A round aluminium cover sits inside the 33 mm seat of an air cylinder's barrel and must be locked against 3.5 kN pushing it out. Facing grooves, both 1.6 mm wide, are cut in the two pieces: 31.5 mm at the root in the cover, 34.7 mm in the barrel. The only way in is a G1/8 tapped port in the barrel wall over the grooves; it spans about 36° of the seat and must stay open for air. The cover can be turned with a spanner and has a radial hole, 3 mm across and 4.5 mm deep from the cover's outside, in its groove. The lock must come out again for seal changes. Air may be damp. 6,000 a year.

A finished ring can't pass through that port, so the lock is a wire, hooked to the cover and wound in by one turn. Square wire of 1.5 mm fills both grooves and bears on flat flanks. Over 310° it has about 64 mm² of contact in the cover, so 3.5 kN gives 55 MPa; shear through the wire is 3500 / (1.5 x 89) = 26 MPa.

The hook's bend takes 6° of the remaining 50°, and the other 44° leaves the port clear, with both ends within a millimetre of its edge, so the tail can be lifted and the wire fed out by turning back. The hook is bent inward at a 1.5 mm radius and reaches 3.5 mm in from the wire's centreline, short of the hole's floor. I use 304 in the soft state because the ring is opened out to enter the port and coiled again cold, and it resists damp air. It is hooked, coiled and cut from wire with no tool of its own shape.

The model, in CadQuery:

```python
"""Retaining ring. Soft square lock wire as it lies round a cover, with its hook on +X"""

from math import asin, cos, radians, sin
import cadquery as cq

SEAT_D = 33  # the barrel's seat; the wire's centreline lies on this diameter
RING_WIRE = 1.5
RING_ARC = 310  # leaves the port open, where both ends can be seen
HOOK_RADIUS = 1.5
HOOK_LENGTH = 3.5
RING_RADIUS = SEAT_D / 2
HOOK_TIP = RING_RADIUS - HOOK_LENGTH
HOOK_BLEND = asin(HOOK_RADIUS / (RING_RADIUS - HOOK_RADIUS))
HOOK_ROOT = (RING_RADIUS - HOOK_RADIUS) * cos(HOOK_BLEND)
RING_MID = HOOK_BLEND + radians(RING_ARC / 2)
RING_END = HOOK_BLEND + radians(RING_ARC)

path = (
    cq.Workplane("XY")
    .moveTo(HOOK_TIP, 0)
    .lineTo(HOOK_ROOT, 0)
    .tangentArcPoint(
        (RING_RADIUS * cos(HOOK_BLEND), RING_RADIUS * sin(HOOK_BLEND)), relative=False
    )
    .threePointArc(
        (RING_RADIUS * cos(RING_MID), RING_RADIUS * sin(RING_MID)),
        (RING_RADIUS * cos(RING_END), RING_RADIUS * sin(RING_END)),
    )
    .wire()
)

result = (
    cq.Workplane("YZ")
    .workplane(offset=HOOK_TIP)
    .rect(RING_WIRE, RING_WIRE)
    .sweep(path)
)
```
